This piece holds together the foot valve of an oil damper, one in each of 60,000 a year. Datum is the valve body's top face, with up positive.

**Below datum:** the body's hub ends at −6.95 mm. Under it lie shims, a spacer and a washer, down to −10.55 mm. All have 8.2 mm holes. The damper's floor is at −14.5 mm.

**Above datum:** a check disc 0.4 mm thick rests on the body. It has three inward tabs ending on an 11.3 mm circle, with windows between them out to 15.6 mm. It must slide freely, lift 1 mm and stop. A light spring, 16 mm inside and 18 mm outside, presses on it and needs a seat at +9 mm. Stay below +30 mm, and let oil pass in the 28 mm bore.

Oil at 90 bar pulls on the shims with about 1,600 N.

One cold-headed piece can clamp the stack, guide the disc, stop it and seat its spring. I use C10C, soft enough to head and then to rivet.

Going up from the 8 mm shank:
- A neck 11 mm across and 1.4 mm high guides the disc's tabs with 0.3 mm of play. Its height is the disc's 0.4 mm plus the 1 mm of lift.
- A shoulder 14.5 mm across catches the tabs, and stays inside both the spring and the edge of the windows.
- A head 20 mm across, from 9 to 12 mm, seats the spring and leaves a 4 mm ring for oil.

The shank is extruded and the head upset. Once the stack is on, the tail is riveted over the washer, 11 mm across and 2.5 mm high, which leaves 1.45 mm above the floor. The pull gives only 1,600 / 50 = 32 MPa in the shank.

CAD program (CadQuery, mm):

```python
"""Valve rivet. As set, with its tail upset over the backing washer."""

import cadquery as cq

HEADED_R = 0.5
SPIGOT_D = 8
VALVE_L = 7
VALVE_AT = 28
COMPRESSION_SHIMS, COMPRESSION_SHIM_T, SHIM_PRELOAD = 3, 0.25, 0.05  # 170 N at 0.3 m/s, 340 at 1
SPACER_T = 0.35
BACKING_T = 2.5
DISC_T = 0.4
STOP_D = 14.5
STOP_NECK_D = 11
STOP_L = 9
DISC_LIFT = 1
RIVET_HEAD_D, RIVET_HEAD_H, RIVET_TAIL_D, RIVET_TAIL_H = 20, 3, 11, 2.5
INTAKE_AT, HUB_AT = VALVE_AT + VALVE_L, VALVE_AT + SHIM_PRELOAD
TAIL_AT = HUB_AT - COMPRESSION_SHIMS * COMPRESSION_SHIM_T - SPACER_T - BACKING_T


def rivet_head():
    """The rivet from its shank up to the axis: the disc's neck and stop, and the spring's seat."""
    shoulder, top = DISC_T + DISC_LIFT, STOP_L + RIVET_HEAD_H
    return [(SPIGOT_D / 2, 0), (STOP_NECK_D / 2, 0), (STOP_NECK_D / 2, shoulder), (STOP_D / 2, shoulder),
            (STOP_D / 2, STOP_L), (RIVET_HEAD_D / 2, STOP_L), (RIVET_HEAD_D / 2, top), (0, top)]


tail = TAIL_AT - INTAKE_AT
result = (
    cq.Workplane("XZ")
    .polyline([(0, tail - RIVET_TAIL_H), (RIVET_TAIL_D / 2, tail - RIVET_TAIL_H),
               (RIVET_TAIL_D / 2, tail), (SPIGOT_D / 2, tail), *rivet_head()])
    .close()
    .revolve(360, (0, 0, 0), (0, 1, 0))
    .edges("%CIRCLE")
    .filter(lambda e: e.Center().z > STOP_L - 0.1)
    .fillet(HEADED_R)
    .faces("<Z")
    .edges("%CIRCLE")
    .fillet(RIVET_TAIL_H / 2)
)
```
